Datum: the front face of an infrared receiver that looks down through the belly of a toy drone, at the centre of its lens. Heights go up from there; "behind" is toward its legs.

- Receiver: 5 wide, 6.95 long, 2.8 mm thick; its body ends 4.45 behind the datum.
- Three legs, 0.45 square, leave it at height 1.7. They turn up 6 mm behind the datum at 2.54 pitch, and are soldered to a board whose underside is at 13.3.
- Belly floor: its inner face is at 1.2, with an opening 0.25 mm larger than the receiver all round.
- A battery pouch hangs above, underside at 4.3, its end 4.6 behind the datum. The belly's wall is 6.6 behind.

The part must set the receiver's height before soldering, keep stray light inside the belly off it, and keep the legs from the pouch. 200,000 a year.

Light, height and insulation are three jobs for one black polypropylene moulding: a hood with an upright channel behind it.

The hood fits the receiver with 0.05 mm play and has 0.8 mm walls. Its roof reaches 3.6 mm, which leaves 0.7 mm under the pouch. Its lower edge stops 0.1 mm above the floor and overlaps the opening, so little light gets in there from the belly. The legs leave through three notches in the rear wall, open downward so that the receiver goes in from below: 0.7 mm wide for the middle leg, and 1.1 mm wide for each outer leg, centred 2.1 mm from the middle, since the legs are still spreading to their pitch there. A single cut across the whole rear wall and the last 1.35 mm of each side would leave 0.8 mm open above the floor all along, where light gets in. The notches are as high, but take only 2.9 mm of the 6.7 mm wall, and the legs fill part of that; a little light still gets in round them.

The channel runs up to the board at 13.3 mm. With the receiver's back against the roof and the channel's end against the board, the height is set without a jig. A 1 mm web stands between legs and pouch, 0.17 mm clear of the pouch, and flanges at its sides guard the outer legs and stiffen it.

It is moulded upright and parts at the foot of the channel. The channel tapers upward and is open at the back, so no slide is needed.

CAD program (CadQuery, mm):

```python
"""Receiver holder."""

import math
import cadquery as cq

WALL = 0.8  # thickness of the belly's floor
BORE_DRAFT = 0.6  # degrees
PLAY = 0.1
BELLY_Z = 3.3
BODY_SEAM = 17
LEG = 0.45
RECEIVER = (5, 6.95, 2.8)
RECEIVER_PITCH = 2.54
RECEIVER_AT, RECEIVER_Z = (0, 8.5), 2.9  # its datum in the toy's coordinates; the whole lens stands under the belly
RECEIVER_LEG_Y, RECEIVER_LEG_Z = 14.5, 1.7  # where its legs turn up behind the pouch, in the toy's coordinates, and how high above its face they leave it
HOLDER_T, HOLDER_WEB, HOLDER_FLANGE = 0.8, 1, 0.6
LEG_NOTCHES = ((-2.1, 1.1), (0, 0.7), (2.1, 1.1))  # middle and width of each; the outer legs are still spreading there
BOARD_T = 0.8
BOARD_TOP = BODY_SEAM
BOARD_Z = BOARD_TOP - BOARD_T


def receiver_body(grown, bottom, top):
    """The receiver's body about the middle of its lens; its legs leave toward +y."""
    return (
        cq.Workplane("XY", origin=(0, (RECEIVER[1] - RECEIVER[0]) / 2, bottom))
        .box(RECEIVER[0] + 2 * grown, RECEIVER[1] + 2 * grown, top - bottom, centered=(True, True, False))
        .edges("|Z")
        .fillet(0.4 + grown)
    )


def make_receiver_holder():
    """A black hood over the receiver, about the middle of its lens, and a channel that carries its legs up to the board and sets its height."""
    back, legs = RECEIVER[2], RECEIVER_LEG_Y - RECEIVER_AT[1] - LEG / 2
    span = 2 * RECEIVER_PITCH + LEG + PLAY
    skirt = BELLY_Z + WALL + PLAY - RECEIVER_Z

    holder = receiver_body(PLAY / 2 + HOLDER_T, skirt, back + HOLDER_T).cut(receiver_body(PLAY / 2, 0, back))
    notch_y = RECEIVER[1] - RECEIVER[0] / 2 - 0.5
    notch_top = RECEIVER_LEG_Z + LEG / 2 + PLAY
    for x, width in LEG_NOTCHES:
        holder = holder.cut(
            cq.Workplane("XY", origin=(x, notch_y, notch_top - back))
            .box(width, 2, back, centered=(True, False, False))
        )

    top = BOARD_Z - RECEIVER_Z
    height = top - back
    lean = height * math.tan(math.radians(BORE_DRAFT))
    depth = HOLDER_WEB + HOLDER_FLANGE
    channel = (
        cq.Workplane("XY", origin=(0, legs - HOLDER_WEB + depth / 2, back))
        .rect(span + 2 * HOLDER_WEB, depth)
        .extrude(height, taper=BORE_DRAFT)
    )
    # the groove is widest at the board and runs out past the flanges
    groove = (
        cq.Workplane("XY", origin=(0, legs - lean + 1, top))
        .rect(span + 2 * lean, 2)
        .extrude(-height, taper=BORE_DRAFT)
    )
    return holder.union(channel.cut(groove))


result = make_receiver_holder()
```
